Depths are measured down from the mounting face of an upright servo motor.

- Takes the motor's torque to a large gear that turns a robot arm about its upright axis.
- Motor shaft: 24 mm in diameter, 55 mm long, with an 8 mm key that stands 3 mm proud.
- Gear: spur, module 2.5, 104 teeth, from 133 to 158 mm deep, its axis 160 mm away.
- Ball bearing 6002 (15 × 32 × 9 mm) at 162 to 171 mm; its outer ring floats in a housing that ends at 172 mm.
- The pinion leaves with the motor, up through a 72 mm bore.
- An M10 hole in the housing's side, 28 mm deep, lets a key reach whatever fixes the pinion to the shaft.
- 13.4 N m continuous, about 33 N m peak, at up to 3,540 rpm, in grease.
- One per robot, 60 a year.

With 160 mm between the axes and 130 mm of that taken by the gear, the pitch radius is 30 mm: 24 teeth of module 2.5. The tips are 65 mm across and pass the 72 mm bore.

The mesh lies far below the motor, so the pinion is a long shaft of its own, carried at both ends. Above, a 44 mm hub slips over the motor's shaft with a keyed 24 mm bore. Below the teeth, a 15 mm journal with a 20 mm shoulder takes the bearing. From the bore's end downward the piece is solid.

The teeth are 29 mm wide and overlap the 25 mm gear by 2 mm on each side, so small errors in height cost no contact. The hub is smaller than the tooth roots (53.75 mm), so the hob runs out freely. An M5 set screw over the key sits 28 mm deep, level with the access hole.

In a plain blind bore the keyway would end against solid metal, and a slotting tool would have no room to run out. So the bore has a groove 32 mm across and 4 mm wide at its end, from 54 to 58 mm deep. It is wider than the keyway's corners, which are 31.6 mm across, and leaves the hub a wall of 6 mm.

Peak tooth force is 33 / 0.03 = 1.1 kN. At 3,540 rpm wear matters more, hence case-hardened 16MnCr5 with a ground bore.

CAD program (build123d, mm):

```python
"""Swivel pinion. Keyed on the motor's shaft above, and carried by a bearing below its teeth.

z points up, and z = 0 lies 100 mm below the motor's mounting face."""

import math
from collections import namedtuple
from build123d import *

X, Y, Z = Vector(1, 0, 0), Vector(0, 1, 0), Vector(0, 0, 1)
CUT = Mode.SUBTRACT
PLAY = 0.04  # off every pilot, and every shaft that slips into a hub
TIGHT = 0.02  # off the seat of every outer ring or pin that is pressed in
LEAD_IN = 0.5  # chamfer on bores and shaft ends
PITCH = {3: 0.5, 4: 0.7, 5: 0.8, 6: 1, 8: 1.25, 10: 1.5, 12: 1.75, 16: 2, 17: 1, 18: 1, 20: 2.5, 23: 1, 30: 1.5, 36: 1.5}  # M17, M18, M23, M30 and M36 are fine threads
CLEARANCE = {3: 3.4, 4: 4.5, 5: 5.5, 6: 6.6, 8: 9, 10: 11, 12: 13.5, 16: 17.5, 20: 22}  # ISO 273
CAP_HEAD = {3: (5.5, 2.5), 4: (7, 3), 5: (8.5, 4), 6: (10, 5), 8: (13, 6), 10: (16, 8), 12: (18, 10), 16: (24, 14), 20: (30, 17)}  # ISO 4762: across, key
KEY_PROUD = {4: 1.5, 5: 2, 6: 2.5, 8: 3, 10: 3, 12: 3}  # DIN 6885: how far a key of that width stands out of its shaft
WASHERS = {5: (5.3, 10, 1), 6: (6.4, 12, 1.6), 8: (8.4, 16, 1.6), 12: (13, 24, 2.5), 16: (17, 30, 3)}  # ISO 7089: bore, outside, thickness
Drilling = namedtuple("Drilling", "at along d depth kind blind sunk screw washer", defaults=("plain", False, 0, 0, False))
Gear = namedtuple("Gear", "module teeth z0 z1 helix", defaults=(0,))
Hub = namedtuple("Hub", "bore key z0 z1 screw_z outside")  # a keyed bore with a set screw over the key
Reducer = namedtuple("Reducer", "outside flange pilot sunk length circle count bolt out out_circle out_count out_bolt bore through ratio kg name")


def pair(half, middle=0):
    return (middle - half, middle + half)


def oblong(xs, ys, radius=0):
    """Corner points of a rectangle."""
    return [(x, y, radius) if radius else (x, y) for x, y in ((xs[0], ys[0]), (xs[1], ys[0]), (xs[1], ys[1]), (xs[0], ys[1]))]


def facing(way, x=0, y=0, z=0):
    """A face at that place which looks that way. Its own x is the piece's x, or its y on faces that look along x."""
    return Plane((x, y, z), x_dir=Y if abs(way.X) > 0.999 else X, z_dir=way)


def tapped(face, spots, d, depth, blind=True):
    return [Drilling(face.from_local_coords(s), -face.z_dir, d, depth, "tapped", blind) for s in spots]


def counterbore(hole):
    return (WASHERS[hole.screw][1] if hole.washer else CAP_HEAD[hole.screw][0]) + 2


def drilled_depth(hole):
    """How far the drill's full diameter goes."""
    return hole.depth + (3 * PITCH[hole.d] if hole.kind == "tapped" else 2 if hole.kind == "reamed" else 0) * hole.blind


def drill_size(hole):
    return round(hole.d) - 0.15 if hole.kind == "reamed" else hole.d - PITCH[hole.d] if hole.kind == "tapped" else hole.d


def set_screw_hole(hub):
    return tapped(facing(X, x=hub.outside / 2, z=hub.screw_z), [(0, 0)], 5, (hub.outside - hub.bore) / 2 + 1, blind=False)


def stepped(outside, inside=()):
    """Half section (r, z) of a turned piece from its steps (diameter, from, to), with its outside corners chamfered."""
    inside = inside or [(0, outside[0][1], outside[-1][2])]
    points = [(d / 2, z) for d, *zs in outside for z in zs] + [(d / 2, z) for d, *zs in inside for z in zs][::-1]
    out = []
    for a, b, c in zip(points[-1:] + points, points, points[1:] + points[:1]):
        u, v = Vector(b) - Vector(a), Vector(c) - Vector(b)
        if b[0] > 0 and u.cross(v).Z > 0 and min(u.length, v.length) > 2 * LEAD_IN:
            out += [(p.X, p.Y) for p in (Vector(b) - u.normalized() * LEAD_IN, Vector(b) + v.normalized() * LEAD_IN)]
        else:
            out.append(b)
    return out


def spigot_size(d):
    """A large pilot that must slide into a milled seat."""
    return round(d - 0.06 - 0.00045 * d, 2)


def pitch_radius(gear):
    return gear.module * gear.teeth / 2 / math.cos(math.radians(gear.helix))


def pulley_radius(teeth):
    return teeth * BELT_PITCH / 2 / math.pi - 0.57


REDUCERS = {
    1: Reducer(346, 30, 290, 30, 75, 318, 12, 12, 250, 200, 9, 16, 110, False, 35, 55, "hollow cycloidal reducer size 200C, 35:1, 1960 Nm, main bearings and seal"),
    2: Reducer(325, 30, 274, 35, 90, 302, 16, 12, 236, 180, 12, 16, 55, False, 161, 44, "cycloidal reducer size 320E, 161:1, 3136 Nm, main bearings and seal"),
    3: Reducer(280, 25, 230, 55, 49, 258, 12, 12, 196, 145, 12, 12, 55, False, 129, 27, "cycloidal reducer size 160E, 129:1, 1568 Nm, main bearings and seal"),
    4: Reducer(190, 14, 150, 25, 45, 173, 12, 8, 132, 104, 8, 10, 56, True, 80, 7, "sealed hollow strain wave reducer size 45, 80:1, 313 Nm, crossed-roller bearing"),
    5: Reducer(136, 12, 108, 2, 51, 122, 8, 6, 88, 68, 8, 8, 24, True, 63, 3.8, "sealed cycloidal reducer size 25 with input shaft, 63:1, 245 Nm, main bearings"),
    6: Reducer(138, 12, 108, 15, 35, 123, 8, 6, 88, 44, 6, 8, 24, False, 50, 3.2, "sealed strain wave reducer size 32 with input shaft, 50:1, 140 Nm, crossed-roller bearing"),
}
PINION = Gear(3, 30, 0, 30, 19.528)  # 300 mm a turn
BACKLASH = 0.1
PINION_HUB = Hub(40, 12, 0, 50, 40, 64)
CENTRE_GEAR, SWIVEL_PINION = Gear(2.5, 104, -58, -33), Gear(2.5, 24, -60, -31)
STOOL_HEIGHT = 100
SWIVEL_HUB = Hub(24, 8, 46, 90, 72, 44)
ROLL_PULLEY = 44
CHEEK_OUT = 92
CARTRIDGE_D = 76
BELT_PITCH = 5
PULLEY_WIDTH = 18
PULLEY_Z = 112
HAND_RIGHT = 72
THROAT_SPOT = 48
TOOL_PILOT = 63
SLEEVE_TRACK, ROLL_PULLEY_SEAT, CENTRE_GEAR_SEAT = (70, 4, 188), (37 - TIGHT, 0, 7), (110.02, -58, -55)  # ground: diameter, from, to
CROSS_SHAFT = [(15 - PLAY, 24, 46), (15, 46, 56), (19, 56, 89), (15, 89, 99), (15 - PLAY, 99, PULLEY_Z + PULLEY_WIDTH)]
PROFILES = {
    "track_pinion": stepped([(2 * pitch_radius(PINION) + 2 * PINION.module, 0, PINION.z1), (PINION_HUB.outside, PINION.z1, PINION_HUB.z1)], [(PINION_HUB.bore, 0, PINION_HUB.z1)]),
    "pinion_washer": stepped([(52, -6, 0)], [(CLEARANCE[12], -6, 0)]),
    "cable_sleeve": stepped([(84 - PLAY, 0, 4), SLEEVE_TRACK], [(62, 0, 188)]),
    "centre_gear": stepped([(2 * pitch_radius(CENTRE_GEAR) + 2 * CENTRE_GEAR.module, CENTRE_GEAR.z0, CENTRE_GEAR.z1)], [CENTRE_GEAR_SEAT, (76, -55, -45), (220, -45, -33)]),
    "swivel_pinion": stepped([(15, -71, -62), (20, -62, -60), (2 * pitch_radius(SWIVEL_PINION) + 2 * SWIVEL_PINION.module, -60, -31), (44, -31, 90)], [(0, -71, 42), (32, 42, 46), (24, 46, 90)]),  # the keyway's slotting tool runs out into the groove
    "motor_stool": stepped([(spigot_size(110), -4, 0), (168, 0, STOOL_HEIGHT)], [(96, -4, 12), (110, 12, STOOL_HEIGHT)]),
    "roll_pulley": stepped([(2 * pulley_radius(ROLL_PULLEY) + 6, 0, PULLEY_WIDTH), (58, PULLEY_WIDTH, 35), (46, 35, 37)], [ROLL_PULLEY_SEAT, (40, 7, 37)]),
    "bearing_cap": stepped([(THROAT_SPOT - 2, 0, 6)], [(21, 0, 4.5), (0, 4.5, 6)]),
    "cartridge": stepped([(70, 47, HAND_RIGHT), (CARTRIDGE_D - PLAY, HAND_RIGHT, CHEEK_OUT), (100, CHEEK_OUT, 100)], [(32 - TIGHT, 47, 56), (28, 56, 89), (32 - TIGHT, 89, 100)]),
    "cross_shaft": stepped(CROSS_SHAFT),
    "gear_spacer": stepped([(31, 0, 19)], [(25.2, 0, 19)]),
    "tool_flange": stepped([(125, -23, 0)], [(REDUCERS[6].out, -23, -20), (20, -20, -6), (TOOL_PILOT, -6, 0)]),
}


def flipped(spots):
    """The same spots, as a face that looks the other way has them."""
    return [(x, -y) for x, y in spots]


def outline(points, on=Plane.XY):
    """A sketch through corner points (x, y), or (x, y, radius) where the corner is rounded."""
    corners = [p[:2] for p in points]
    if sum(a[0] * b[1] - a[1] * b[0] for a, b in zip(corners, corners[1:] + corners[:1])) < 0:
        corners.reverse()
    with BuildSketch(on) as sketch:
        Polygon(*corners, align=None)
        for x, y, radius in (p for p in points if len(p) == 3):
            fillet(sketch.vertices().sort_by_distance((x, y, 0))[0], radius)
    return sketch.sketch


def pad(points, z0, z1, on=Plane.XY, mode=Mode.ADD):
    """Extrudes an outline from z0 to z1 over a face."""
    return extrude(outline(points, on.offset(z0)), z1 - z0, dir=on.z_dir, mode=mode)


def spun(profile, on=Plane.XY, mode=Mode.ADD):
    """Revolves a half section (r, z) about the normal of a face."""
    return revolve(outline(profile, Plane(on.origin, x_dir=on.x_dir, z_dir=-on.y_dir)), Axis(on.origin, on.z_dir), mode=mode)


def revolved(profile, at, along):
    face = Face(Wire.make_polygon([(r, 0, z) for r, z in profile]))
    return Solid.revolve(face, 360, Axis.Z).moved(Plane(at, z_dir=along).location)


def drill(holes):
    """Cuts holes: threads at their major diameter, blind ones with the drill's point."""
    tools = []
    for hole in holes:
        r, core, deep = hole.d / 2, (drill_size(hole) if hole.kind == "tapped" else hole.d) / 2, drilled_depth(hole)
        mouth = [(counterbore(hole) / 2, 0), (counterbore(hole) / 2, hole.sunk), (r, hole.sunk)] if hole.sunk else [(r, 0)]
        under = [(core, hole.depth), (core, deep)] if deep > hole.depth else []
        tools.append(revolved([(0, 0), *mouth, (r, hole.depth), *under, (0, deep + 0.6 * core * hole.blind)], hole.at, hole.along))
    add(tools, mode=CUT)


def keyway_top(hub):
    return hub.bore / 2 + KEY_PROUD[hub.key] + 0.3


def keyway(hub, screw=True):
    pad(oblong((0, keyway_top(hub)), pair(hub.key / 2)), hub.z0, hub.z1, mode=CUT)
    if screw:
        drill(set_screw_hole(hub))


def tooth_gap(module, teeth, helix=0.0):
    """Corner points of the gap between two involute teeth of 20 degrees, about +x."""
    lean = math.cos(math.radians(helix))
    r, angle = module * teeth / 2 / lean, math.atan(math.tan(math.radians(20)) / lean)
    flank = []
    for height in (-1.25, -0.8, -0.4, 0, 0.4, 0.8, 1.25):
        radius = r + height * module
        here = math.acos(min(1, r * math.cos(angle) / radius))
        half = math.pi / 2 / teeth + BACKLASH / 2 / r - (math.tan(angle) - angle) + (math.tan(here) - here)
        flank.append((radius * math.cos(half), radius * math.sin(half)))
    return flipped(flank) + flank[::-1]


def gap_face(points):
    """A tooth gap with curved flanks."""
    left, right = points[:len(points) // 2], points[len(points) // 2:]
    return Face(Wire([Edge.make_spline(left), Edge.make_line(left[-1], right[0]), Edge.make_spline(right), Edge.make_line(right[-1], left[0])]))


def cut_teeth(gear):
    """Cuts the gaps of a spur or helical gear; one lies on +x in the middle of the face."""
    width = gear.z1 - gear.z0 + 2
    twist = math.degrees(width * math.tan(math.radians(gear.helix)) / pitch_radius(gear))
    face = gap_face([Vector(x, y, gear.z0 - 1) for x, y in tooth_gap(gear.module, gear.teeth, gear.helix)]).rotate(Axis.Z, -twist / 2)
    gap = Solid.extrude_linear_with_rotation(face, (0, 0, gear.z0 - 1), Z * width, twist) if twist else Solid.extrude(face, Z * width)
    add(Compound([gap.rotate(Axis.Z, 360 * k / gear.teeth) for k in range(gear.teeth)]), clean=False, mode=CUT)


with BuildPart() as piece:
    spun(PROFILES["swivel_pinion"])
    cut_teeth(SWIVEL_PINION)
    keyway(SWIVEL_HUB)

result = piece.part
```
